- The link between shoulder and elbow of a robot arm. 1,000 a year.
- Datum: root face, z = 0; the tip face is at z = 380. Outside diameter must meet its neighbours: 141 mm at the root, 108 mm at the tip.
- A turned end piece is bonded and screwed into each end. Seat diameters are 122.9 mm (root) and 92.9 mm (tip), from 5.5 to 26 mm deep.
- The neighbours' lips also enter 4 mm: 128 mm diameter at the root, 97 mm at the tip. Each lip carries an O-ring, 1.5 mm cord in a groove 0.7 mm deep, which must seal against the link's bore.
- Six M4 screws per end reach 7 mm past the seat: on a 109 mm circle at 22.5° + 60°k (root), and 79 mm at 37.5° + 60°k (tip).
- A 3 mm dowel per end sets the two joints parallel: radius 56.5 mm at 0°, and 41.5 mm at 180°.
- Peak load: 433 N·m, in bending or torsion. Cables run inside.
- Oil mist and degreaser outside; low mass matters.

The ends differ by 33 mm in diameter, so a straight tube would be heavy or need adapters. I sand-cast the link hollow in A356, then turn outside and ends and paint it.

The outside narrows to about 103 mm beyond mid-length and widens again to meet the elbow. The wall is about 5.5 mm. At the narrowest section 433 N·m gives about 433,000 / 37,000 mm³ = 12 MPa in bending, or 6 MPa in torsion. Stress is low; the wall is there for stiffness and sound casting.

Each end is bored to 123 or 93 mm, which leaves 0.05 mm all round for adhesive. In front of the seat the mouth is bored to 129 or 98 mm, 0.5 mm clear of the lip all round. With the 0.7 mm groove the O-ring has 1.2 mm of room, which squeezes its 1.5 mm cord by 20%. Behind the seat an inner flange 12 mm thick takes the M4 threads, 8.5 mm deep and blind. Its 100 and 70 mm openings pass the cables and support the core.

The two dowel holes lie in one plane through the axis and are reamed in one jig, because any error there twists one joint against the other.

The part in build123d (millimetres):

```python
"""Upper arm."""

from math import cos, hypot, radians, sin
from types import SimpleNamespace as Sizes
from build123d import *

UPPER_ARM = 560
PITCH = {2: 0.4, 2.5: 0.45, 3: 0.5, 4: 0.7, 5: 0.8, 6: 1, 8: 1.25}
POINT = 0.3  # length of a drill's point, in diameters
SPIGOT_PLAY = 0.04


def seam(name, radius, band, screw, length, count, spigot, nose, bore, phase=0.25, link_seat=26, play=SPIGOT_PLAY):
    s = Sizes(**locals())
    s.lip = radius - screw - 1.5  # outside of the socket's lip
    s.floor = -band / 2 - 1
    s.mouth = band / 2 + nose
    s.seat = s.lip - 0.3  # flats under the heads
    s.opening = spigot - 7
    s.pin = spigot - 3.5  # clocking dowel
    s.flats = s.angles = [(k + phase) * 360 / count for k in range(count)]
    s.groove = band / 2 + 0.2  # holds the sliding ring of a joint, or the O-ring of a link
    s.link_bore = spigot - 10
    s.link_circle, s.link_angles = spigot - 5.5, [a + 180 / count for a in s.angles[::2]]  # screws that hold a link end in its link
    s.thread = round(length - (s.seat - spigot) + 2 * PITCH[screw])
    return s


LARGE_SEAM = seam("Large", radius=70.5, band=10, screw=5, length=14, count=12, spigot=60, nose=4, bore=66)
ARM_SEAM = seam("Arm", radius=54, band=8, screw=4, length=12, count=12, spigot=45, nose=4, bore=50)
MEDIUM_SEAM = seam("Medium", radius=59, band=8, screw=4, length=12, count=12, spigot=50, nose=4, bore=55)
PIN = 3
PIN_DEPTH = 6
TIGHT = 0.02


def module(**sizes):
    j = Sizes(**sizes)
    s = j.seam
    j.housing = f"{j.name} housing"
    j.z_front = -j.out + s.band / 2
    j.z_face = -j.out + s.floor
    j.z_rigid = j.z_face + j.flange
    j.z_roller = j.z_rigid + j.rigid_width
    j.z_brim = j.z_roller + j.roller_width
    j.z_plate = j.z_brim + j.brim
    j.race_depth = j.roller * cos(radians(45))
    j.z_race = j.z_brim - 1 - RACE_LAND - j.race_depth  # the rollers run behind the threads of the inner ring
    j.z_cam = j.z_rigid + 1 + CAM_RECESS
    j.z_shoulder = j.z_plate + j.plate
    j.z_stator = j.z_shoulder + 2
    j.z_stack = j.z_stator + j.end_turn
    j.z_stack_end = j.z_stack + j.stack
    j.z_coil_end = j.z_stack_end + j.end_turn
    j.z_hub = j.z_coil_end - j.coil_lap  # the rear coils may reach over the rear bearing's boss
    j.z_web = j.z_hub + 5
    j.z_brake = j.z_web + 5
    j.z_carrier = j.z_brake + j.lower_post
    j.z_code = j.z_carrier - BOARD - READER - READ_GAP - CODE_THICK  # underside of the code rings
    j.z_shaft_end = j.z_code - CODE_SEAT - READ_TRAVEL - 0.3
    j.z_hub_screw = j.z_code - 4
    j.z_pocket = j.z_rigid - SEAL_WIDTH - 0.5  # floor of the seal's pocket in the output flange
    j.z_board = j.z_carrier + CARRIER + CARRIER_PAD
    j.z_cable_plate = j.z_board + BOARD + j.middle_post
    j.z_floor = j.top - FLOOR_DEPTH - CAP_WALL  # underside of the cap's floor
    j.z_rim = j.top - CAP_FACE - GASKET
    j.upper_post = round(j.z_floor - j.z_cable_plate - CABLE_PLATE, 1)
    j.sleeve = j.stator + j.wall
    j.shaft_end = j.shaft - 1
    j.gear_angles = [45 + (k + 0.5) * 360 / j.gear_screws for k in range(j.gear_screws)]
    j.gear_thread = 2 * s.screw + 3  # the tap runs out behind the housing's ring
    j.rib_angles = [a for k in range(j.gear_screws) if 80 < (a := 45 + k * 360 / j.gear_screws) < 280]
    j.output_angles = [a - 180 / s.count for a in s.angles]
    j.brake_circle = j.brake - 3.7
    j.motor_plug_x = [(k - (len(j.motor_plugs) - 1) / 2) * MOTOR_PLUG_PITCH for k in range(len(j.motor_plugs))]
    j.reading_screws = [(side * 16, -max(j.flat - 7, MOTOR_CODE[1] - 1.5)) for side in (-1, 1)]
    return j


BOARD = 1.6
CARRIER = 5
CARRIER_PAD = 3.4
CABLE_PLATE = 1.5
SEAL_WIDTH = 4
MOTOR_CODE, CODE_THICK, CODE_SEAT = (20.5, 28), 1.5, 1.2  # inner and outer radius; thickness of the ring, and of the hub under it
READER = 0.9
READ_GAP = 0.4
READ_TRAVEL = 0.7  # each way
MOTOR_PLUG_PITCH = 13.2
CAM_RECESS = 2.8  # in the wave generator's hub, for the circlip that holds it against the shaft's shoulder
RACE_LAND = 1  # beside the groove of the crossed rollers
CAP_WALL = 2
CAP_FACE = 2.5
FLOOR_DEPTH = 6.5
GASKET = 1
LARGE = module(
    name="Large", seam=LARGE_SEAM, branch_seam=LARGE_SEAM, out=92, branch=93, top=96,
    crown=72, z_crown=0, end=60.5, square=2.4, blend=15, z_cap=58, cap_tilt=20, dish=44, dish_depth=5, wall=4.5,
    gear=32, ratio=101, flex=40.5, rigid=54, rigid_width=14, diaphragm=55.5, race=50, roller=6, roller_width=23, brim=4, flange=16, plate=5,
    gear_circle=60.5, gear_screws=12, gear_length=40, output_circle=50, output_length=30, output_thread=8,
    stator=50, air_gap=32, stack=30, end_turn=6, coil_lap=0, shaft=15, bearing=21, oil_seal=18.5, tube=8.5, tube_stock=9, tube_bore=7, tube_bearing=11.5,
    shaft_bore=11.5, shaft_nose=13, output_code=(10.25, 17.25), pole=1.5,
    brake=35.5, brake_height=18, brake_screw=3, brake_length=20, leads=43, lead_hole=12, motor_plugs=("J5", "J8", "J9"), gauge=16, amps=18,
    brake_plug=-24, post=52, lower_post=29, middle_post=19, board=57, board_hole=8, flat=46, tie=22, power_plug=20, bus_plug=-22)
MEDIUM = module(
    name="Medium", seam=MEDIUM_SEAM, branch_seam=ARM_SEAM, out=85, branch=78, top=72,
    crown=60, z_crown=-25, end=49.5, square=2.5, blend=12, z_cap=35, cap_tilt=26, dish=37, dish_depth=4.5, wall=4,
    gear=25, ratio=101, flex=31.5, rigid=42.5, rigid_width=9, diaphragm=44, race=42.5, roller=4.5, roller_width=18, brim=3, flange=12, plate=4,
    gear_circle=50, gear_screws=12, gear_length=35, output_circle=37.5, output_length=25, output_thread=9.5,
    stator=46, air_gap=32, stack=20, end_turn=5, coil_lap=2, shaft=12.5, bearing=18.5, oil_seal=16, tube=8.5, tube_stock=9, tube_bore=7, tube_bearing=11.5,
    shaft_bore=9.5, shaft_nose=10.5, output_code=LARGE.output_code, pole=LARGE.pole,
    brake=28, brake_height=15, brake_screw=3, brake_length=16, leads=37.5, lead_hole=12, motor_plugs=("J5", "J8"), gauge=16, amps=13.5,
    brake_plug=-17.5, post=43, lower_post=26, middle_post=20, board=47.5, board_hole=8, flat=38, tie=19, power_plug=18, bus_plug=-20)
UPPER_TUBE = Sizes(root=LARGE_SEAM, tip=ARM_SEAM, start=LARGE.branch, stop=UPPER_ARM - MEDIUM.branch, tip_turn=180, wall=5.5, waist=[(0.2, 61.5), (0.4, 55), (0.6, 51.5), (0.8, 51.5)])
LINK_FLANGE = 12
LINK_THREAD = 8.5


def polar(radius, angle):
    return radius * cos(radians(angle)), radius * sin(radians(angle))


def circle_of(radius, angles, z=0):
    return [Pos(*polar(radius, a), z) for a in angles]


FLIP = Rot(180, 0, 0)


def flipped(places):
    return [p * FLIP for p in places]


def chamfered(profile):
    """The corners of a profile of (r, z) or (r, z, chamfer)."""
    points = []
    for before, (r, z, *size), after in zip(profile[-1:] + profile[:-1], profile, profile[1:] + profile[:1]):
        for other in (before, after) if size else ():
            share = size[0] / hypot(other[0] - r, other[1] - z)
            points.append((r + (other[0] - r) * share, z + (other[1] - z) * share))
        if not size:
            points.append((r, z))
    return points


def half_section(profile):
    with BuildSketch(Plane.XZ) as sketch:
        with BuildLine():
            Polyline(*chamfered(profile), close=True)
        make_face()
    return sketch.sketch


def turned(profile):
    with BuildPart() as part:
        revolve(half_section(profile), Axis.Z)
    return part.part


def drilled(d, depth):
    return turned([(0, 1), (d / 2, 1), (d / 2, -depth), (0, -depth - POINT * d)])


def tapped(m, depth):
    core, floor = m - PITCH[m], depth + 2 * PITCH[m]
    return turned([(0, 0.5), (m / 2, 0.5), (m / 2, -depth), (core / 2, -depth), (core / 2, -floor), (0, -floor - POINT * core)])


def cut(tool, places):
    add([p * tool for p in places], mode=Mode.SUBTRACT)


def tube_length(t):
    return t.stop - t.start - (t.root.band + t.tip.band) / 2


def tube_body(t, inset=0):
    with BuildPart() as part:
        for share, radius in [(0, t.root.radius), *t.waist, (1, t.tip.radius)]:
            with BuildSketch(Plane.XY.offset(share * tube_length(t))):
                Circle(radius - inset)
        loft(ruled=inset > 0)
    return part.part


def link_seat(s, stock=0):
    """The bore at a link's end: room for the socket's lip and its O-ring, the bonded seat, and the inner flange."""
    r, back = s.lip + 0.5 - stock, s.link_seat + LINK_FLANGE + 1
    mouth = [(r, -3)] if stock else [(r + 0.5, -3), (r + 0.5, 0), (r, 0.6)]
    return [(0, -3), *mouth, (r, s.nose + 1 - stock), (s.spigot + 1.5 - stock, s.nose + 1 - stock, 0.5),
            (s.spigot + 1.5 - stock, s.link_seat - stock), (s.link_bore, s.link_seat - stock), (s.link_bore, back), (0, back)]


def tube_room(t, stock=0):
    with BuildPart() as room:
        add(tube_body(t, t.wall))
        split(bisect_by=Plane.XY.offset(t.root.link_seat + LINK_FLANGE), keep=Keep.TOP)
        split(bisect_by=Plane.XY.offset(tube_length(t) - t.tip.link_seat - LINK_FLANGE), keep=Keep.BOTTOM)
        add(turned(link_seat(t.root, stock)))
        add(Pos(0, 0, tube_length(t)) * FLIP * turned(link_seat(t.tip, stock)))
    return room.part


def tube_ends(t):
    return (t.root, Pos()), (t.tip, Pos(0, 0, tube_length(t)) * Rot(0, 0, t.tip_turn) * FLIP)


def link_threads(t):
    return [end * p for s, end in tube_ends(t) for p in flipped(circle_of(s.link_circle, s.link_angles, s.link_seat))]


def link_dowels(t):
    """Both holes lie in one plane through the axis and are reamed in one jig; they clock the link ends, and so set the two joints parallel."""
    return [end * Pos(s.pin, 0, s.link_seat) * FLIP for s, end in tube_ends(t)]


t = UPPER_TUBE

with BuildPart() as part:
    add(tube_body(t))
    add(tube_room(t), mode=Mode.SUBTRACT)
    cut(tapped(4, LINK_THREAD), link_threads(t))
    cut(drilled(PIN + TIGHT, PIN_DEPTH), link_dowels(t))

result = part.part
```
